When a patrol robot's bumper meets a leg or a post, its bar moves back and down at once, and friction on the bar could lock it. A loose sleeve on each outer stretch of the bar has to roll down the obstacle instead. The bar is 24 mm thick. The sleeve lies between the flat side of an arm and the head of an end plug, 199.5 mm apart and both 30 mm in diameter, and it must touch the obstacle before they do.

It has to turn freely in frost and in full sun, at up to 70 °C, wet and dirty, without grease. The hardest push is 950 N across it. Yearly need: 400.

HDPE slides on steel without grease and takes up no water, so a length sawn from tube does the whole job.

Heat sets the length. HDPE grows by about 0.17 mm per metre and kelvin, so from 20 to 70 °C a 197 mm sleeve gains 1.7 mm. The gap leaves it 2.5 mm, and it still turns in the sun.

The bore is 24.8 mm. Its 0.8 mm of play on the bar lets dirt through and outlasts the shrinkage in frost. The outside is 32 mm, 1 mm proud of arm and plug when the sleeve is centred, and still 0.6 mm when a push has seated it on the bar, so the obstacle meets the sleeve first. That leaves a wall of 3.6 mm, which a hard push presses flat against the steel bar behind it.

CAD program (OpenSCAD, mm):

```openscad
// End roller.

$fn = 96;

ARM_X = 98;
ARM_T = 15;
BAR_L = 610;
ROLLER_D = 32;
ROLLER_WALL = 3.6;
ROLLER_PLAY = 1.25;

END_ROLLER_L = BAR_L / 2 - ARM_X - ARM_T / 2 - 2 * ROLLER_PLAY;

eps = 0.01;

difference() {
    cylinder(d = ROLLER_D, h = END_ROLLER_L, center = true);
    cylinder(d = ROLLER_D - 2 * ROLLER_WALL, h = END_ROLLER_L + 2 * eps, center = true);
}
```
